- Closes the underside and both ends of a bench mixer's moulded shell, and gives the left hand a hold for carrying. The unit weighs 1.7 kg, plus up to 1 kg of tubes.
- Datum: x from mid-length, y from mid-depth, z from the bench.
- Shell rim: underside at z 3 from x -211 to 160.5. The ends lean outward to x -230 and 229 at z 138. The sides lean in from y ±65 at z 3 to ±41.5 at z 138, with a lip 1.5 mm thick outside the cover. The top is flat at z 138 left of mid-length; to the right it is crowned, from z 136.5 at the sides to 139.5 in the middle. Its shoulders are rounded to 9 mm.
- Shell bosses for 2.9 x 9.5 mm screws: six upright at x -70, 25 and 120, y ±55, starting at z 6; two upright at x 205, y ±27, starting at z 109; two level in the left end at y ±39, z 106.
- A flanged bearing, pressed into the shell from inside, must not creep out. Flange: 17 mm across, outer face at x 187.7, centre z 102. Only its ring outside 14 mm may be touched; a turning pin passes through the middle.
- Four stick-on feet, 16 mm across and 3 mm high, go underneath.
- Wiped with ethanol. Yearly need: 3,000.

The cover is one ABS skin, 3 mm thick, that runs under the shell and up both ends. It stands 0.25 mm inside the shell's lip, so the seam is hidden from the front and rear, and spills run off outside it.

The finger recess is 82 mm wide at its ceiling, at z 69, and nearly 7 mm deep there. Its back leans by 1° for draft.

Eight screws enter from below. The two for the right end sit in drafted wells, because their bosses start far above the sloping skin. Only the two level screws at the left need a slide in the mould.

A 1.6 mm rib stands 0.3 mm behind the bearing's flange. It ends 7 mm below the axis, so it can touch only the outer ring and stays clear of the pin. This retains the bearing without another piece to fit.

The part in CadQuery (millimetres):

```python
"""Cover."""

from math import radians, tan
import cadquery as cq

LENGTH = 460
BASE_Z = 3
TOP_Z = 138
AXIS_Z = 102
BASE_HALF = 65
TOP_HALF = 41.5
SHOULDER_R = 9
CROWN = 3
KEEL = ((-211, -LENGTH / 2, 12), (160.5, LENGTH / 2 - 1, 16))  # outer ends: x at the base, x at the top, corner radius
WALL, LIP, SEAM, DRAFT, RIB_DRAFT = 3, 1.5, 0.25, 1, 0.55
IDLER_NOSE_X = 183
GRIP_X, GRIP_Z, GRIP_HALF = -212.4, 69, (49, 41)  # finger recess: its back at the base, ceiling, half widths
CLEAR_D = 3.3
HEAD_ROOM = 6.4
END_SCREWS = [(y, 106) for y in (-39, 39)]
END_SEAT_X = -224
RIB_XS = (-70, 25, 120)
RIB = 1.6
BASE_SCREW_Y = 55
SINK = 0.8
BASE_SCREWS = [(x, y) for x in RIB_XS for y in (-BASE_SCREW_Y, BASE_SCREW_Y)]
ARM_SCREWS, ARM_SEAT_Z, WELL_WALL = [(205, y) for y in (-27, 27)], 107, 2.2
IDLER_FLANGE = (17, 1.2)
IDLER_SEAL = 14
IDLER_SEAT = 3.5
FLANGE_X = IDLER_NOSE_X + IDLER_SEAT + IDLER_FLANGE[1]
SLOPE, SLIT_SLOPE = (tan(radians(angle)) for angle in (DRAFT, RIB_DRAFT))
LEAN = (BASE_HALF - TOP_HALF) / (TOP_Z - BASE_Z)
UP, DOWN, OUT = cq.Vector(0, 0, 1), cq.Vector(0, 0, -1), cq.Vector(-1, 0, 0)


def hull(inset):
    """The shell's cross-section along its length: flat on top left of mid-length, crowned to the right."""
    part = cq.Workplane("YZ")
    for way, crown in ((-1, 0), (1, CROWN)):
        foot, shoulder = [(BASE_HALF - LEAN * (z - BASE_Z), z) for z in (-10, TOP_Z - crown / 2)]
        section = cq.Workplane("YZ").moveTo(*shoulder).lineTo(*foot).lineTo(-foot[0], foot[1]).lineTo(-shoulder[0], shoulder[1])
        if crown:
            section = section.threePointArc((0, shoulder[1] + crown), shoulder)
        half = (
            section.close()
            .offset2D(-inset)
            .extrude(way * (LENGTH / 2 + 10))
            .edges("|X")
            .edges(">Z")
            .fillet(SHOULDER_R - inset)
        )
        part = half if way < 0 else part.union(half)
    return part


def keel(inset=0):
    """A wedge across the housing, with a flat bottom and two leaning ends."""
    top = TOP_Z + 40
    points = [(low, BASE_Z) for low, _, _ in KEEL]
    points += [(low + (high - low) * (top - BASE_Z) / (TOP_Z - BASE_Z), top) for low, high, _ in reversed(KEEL)]
    side = cq.Workplane("XZ").polyline(points).close()
    if inset:
        side = side.offset2D(-inset, "intersection")
    part = side.extrude(BASE_HALF + 40, both=True)
    for end, (_, _, radius) in zip(("<X", ">X"), KEEL):
        part = part.faces("<Z").edges(end).fillet(radius - inset)
    return part


def grip(grow=0):
    """The finger recess in the left end."""
    x = GRIP_X + grow
    corners = [(-GRIP_HALF[0], BASE_Z), (GRIP_HALF[0], BASE_Z), (GRIP_HALF[1], GRIP_Z), (-GRIP_HALF[1], GRIP_Z)]
    outline = cq.Wire.makePolygon([cq.Vector(x, y, z) for y, z in corners], close=True)
    outline = outline.fillet2D(5, [v for v in outline.Vertices() if v.Center().z > GRIP_Z - 1])
    part = cq.Workplane("YZ", origin=(x, 0, 0)).add(outline).toPending()
    if grow:
        part = part.offset2D(grow)
    drafted = (
        cq.Workplane("XZ")
        .polyline([(x - 30, -10), (x + 10 * SLOPE, -10), (x - 90 * SLOPE, 90), (x - 30, 90)])
        .close()
        .extrude(BASE_HALF + 40, both=True)
    )
    return part.extrude(-20).intersect(drafted)


def taper_pin(d, length, start, direction):
    """A drafted round from its start along the direction: d at its start, growing by the draft a side."""
    return cq.Solid.makeCone(d / 2, d / 2 + length * SLOPE, length, start, direction)


def from_below(places, z):
    return [(cq.Vector(x, y, z), DOWN) for x, y in places]


COVER_SCREWS = [
    *[(cq.Vector(END_SEAT_X, y, z), OUT) for y, z in END_SCREWS],
    *from_below(BASE_SCREWS, BASE_Z + SINK),
    *from_below(ARM_SCREWS, ARM_SEAT_Z),
]

well_top = ARM_SEAT_Z + WELL_WALL
cover = hull(LIP + SEAM).cut(keel(WALL)).union(grip(WALL))
for start, direction in from_below(ARM_SCREWS, well_top):
    cover = cover.union(cq.Workplane(obj=taper_pin(HEAD_ROOM + 2 * WELL_WALL, 35, start, direction)))

# rib behind the idler bearing's flange
rib = (
    cq.Workplane("XY", origin=(FLANGE_X + 0.3 + 25 / 2, 0, AXIS_Z - IDLER_SEAL / 2))
    .rect(25, RIB)
    .workplane(offset=-40)
    .rect(25 + 2 * 40 * SLIT_SLOPE, RIB + 2 * 40 * SLIT_SLOPE)
    .loft()
)
cover = cover.union(rib).intersect(keel()).cut(grip())

for seat, direction in COVER_SCREWS:
    cover = cover.cut(cq.Workplane(obj=taper_pin(HEAD_ROOM, 30, seat, direction)))
    cover = cover.cut(cq.Workplane(obj=cq.Solid.makeCylinder(CLEAR_D / 2, WALL, seat, direction * -1)))

result = cover
```
